- Bearing for a rocking cross beam at the rear of an outdoor robot.
- Datum: the beam's mid-plane; the axis is level.
- Beam: box tube 60 mm wide, with a 22 mm bore through each of its two 3 mm aluminium walls.
- Pin: stainless, 14.96 mm.
- The pin's bracket has two flat cheeks, at 31.5 mm either side of the mid-plane. The beam itself must not rub on them.
- Load: 410 N at rest, 1.2 kN in a bump; end thrust up to 400 N when a wheel meets a kerb.
- The load comes from two casters, 240 mm out to each side. They touch the ground 50 mm ahead of or behind the mid-plane, and their axles lie 143 mm below the pin.
- Motion: slow rocking, 8° each way.
- Rain, grit and hose water.
- One per robot, 1,000 a year.

Only two thin walls hold the bush, so I use one sleeve right through the tube; two short bushes could tilt in 3 mm of metal. It is 62.4 mm long. That leaves 0.6 mm of end play between the cheeks, and it stands 1.2 mm proud of the beam on each side, so bronze takes the thrust and the aluminium never touches.

Mean pressure is low: 1.2 kN over 15 x 62.4 mm is 1.3 MPa, and 400 N on an end face of 170 mm² is 2.3 MPa. The bore's ends carry more, because the casters also tilt the beam on its pin. In a bump, 1.2 kN x 50 mm is 60 N m, which adds 6 x 60,000 / (15 x 62.4²) = 6.2 MPa and makes 7.4 MPa. At a kerb, 400 N x 240 mm is 96 N m about the upright axis, and 400 N x 143 mm + 410 N x 50 mm is 78 N m about the cross axis; together they are 124 N m, or 12.7 MPa, and about 13 MPa with the weight. Phosphor bronze, good for some 25 MPa in slow motion, stands that with water and little grease, and doesn't swell.

The outside is 22.05 mm, a light press in the 22 mm bores, with a 0.5 mm chamfer to start it. The bore is 15.03 mm, 0.07 mm over the pin. Turning and reaming happen in one chucking, so the two are concentric.

CAD program (FreeCAD, mm):

```python
"""Beam bush, drawn upright: z is its level axis and starts at one end, so the beam's mid-plane is at z = 31.2."""

import FreeCAD as App
import Part
from FreeCAD import Vector

PIN_D = 15
BUSH = (22.05, PIN_D + 0.03, 62.4)  # outside, bore, length


def half_section(points):
    """(radius, z) points of a round piece, ready to revolve about z."""
    corners = [Vector(r, 0, z) for r, z in points]
    return Part.Face(Part.makePolygon(corners + corners[:1]))


def sleeve_profile(outside, bore, length, lead=0.5):
    r, b = outside / 2, bore / 2
    return [(b, 0), (r - lead, 0), (r, lead), (r, length - lead), (r - lead, length), (b, length)]


bush = half_section(sleeve_profile(*BUSH)).revolve(Vector(0, 0, 0), Vector(0, 0, 1), 360)

result = bush
Part.show(result)
```
